In a floor-cleaning robot's squeegee, a rubber blade wipes the water together and a vacuum channel ahead of it carries the water off. The part wanted backs the blade and closes the rear of the channel.

Heights are from the floor, angles from the squeegee's middle, radii from the centre of its curve.
- Blade: 4 mm thick, front face at radius 680 mm, reaching 29.5° to each side and up to the top plate. At least its lowest 15 mm must be free to bend.
- Clamping strap behind the blade: 2 mm thick. Its six M4 screws are 10 mm long and enter at ±4°, ±13° and ±23.5°, 37 mm up.
- Top plate: 6 mm stainless steel, underside at 56 mm.
- Plastic filler in the channel: rear face at radius 674.5 mm, reaching up to the top plate, its edges chamfered by 2 mm.
- Suction: up to 18 kPa if the channel blocks.
- Blades are changed often. Dirty water, detergent.
- Yearly need: 300.

The blade takes its curve from this wall, so the radius has to be true and the face smooth. I cut a strip of stainless 304 by laser, roll it to 680 mm on the outside and weld its top edge to the plate. The weld is a full-length fillet on the channel side only, since the blade fills the corner behind. With legs of 2.5 mm it clears the filler's chamfer, which starts 3.5 mm from the wall.

The thickness is 4 mm. Strap and blade use 6 mm of each 10 mm screw, so the last 4 mm just fill the wall's tapped M4 holes and no tip stands in the channel. It also leaves 1.5 mm to the filler.

The wall runs from 20 to 56 mm above the floor, which leaves 20 mm of blade free on this side. It ends at 28° to each side; the blade's last 1.5°, about 18 mm, can yield when it brushes something.

Strength is no issue. With 18 kPa on the wall and on the free blade that hangs from it, 56 mm in all, the root sees at most 0.018 × 56² / 2 ÷ (4² / 6) = 10.6 MPa. The weld, 1.8 mm through its throat, sees (4 / 1.8)² times as much, 52 MPa; the steel yields at about 200 MPa. The threads in the wall let a dealer change the blade from outside, without loose nuts.

The laser leaves sharp edges, and hands and rubber would meet them at every change of blade. The lower edge and both ends therefore have a 0.3 mm chamfer along both faces, made while the strip is still flat. The top edge stays square for the weld.

CAD program (OpenSCAD, mm):

```openscad
// Rear wall.

$fn = 96;

CARRIER_Z = 56;
WALL_Z = 20;
WALL_T = 4;
REAR_ARC = 680;
REAR_BLADE = 4;
STRAP_T = 2;
STRAP_SCREW_Z = 37;
REAR_SCREWS = [-23.5, -13, -4, 4, 13, 23.5];
EDGE_BREAK = 0.3;  // on the edges that hands and rubber meet when the blade is changed

centre = REAR_ARC;
r = REAR_ARC - WALL_T;
t = WALL_T;
half = 28;
z = [WALL_Z, CARRIER_Z];
screw_r = REAR_ARC + REAR_BLADE + STRAP_T;
hole = 4;
eps = 0.1;

// The wall's section, with its lower edges broken
module section() {
    polygon([
        [r + EDGE_BREAK, z[0]],
        [r + t - EDGE_BREAK, z[0]],
        [r + t, z[0] + EDGE_BREAK],
        [r + t, z[1]],
        [r, z[1]],
        [r, z[0] + EDGE_BREAK]
    ]);
}

// Cuts the upright edge at radius at; turn points the cut out of the wall
module end_chamfer(at, turn) {
    translate([at, 0, z[0] - eps])
        rotate(turn)
            translate([-EDGE_BREAK / sqrt(2), -1, 0])
                cube([2, 2, z[1] - z[0] + 2 * eps]);
}

module bores(d, start = -20, end = 5) {
    for (a = REAR_SCREWS)
        translate([0, centre, STRAP_SCREW_Z])
            rotate([90, 0, a])
                translate([0, 0, screw_r + start])
                    cylinder(d = d, h = end - start);
}

difference() {
    translate([0, centre, 0])
        rotate(-90 - half)
            rotate_extrude(angle = 2 * half, $fn = 720)
                section();

    // both ends
    for (side = [0, 1])
        mirror([side, 0, 0])
            translate([0, centre, 0])
                rotate(-90 - half) {
                    end_chamfer(r, -135);
                    end_chamfer(r + t, -45);
                }

    bores(hole, -12);
}
```
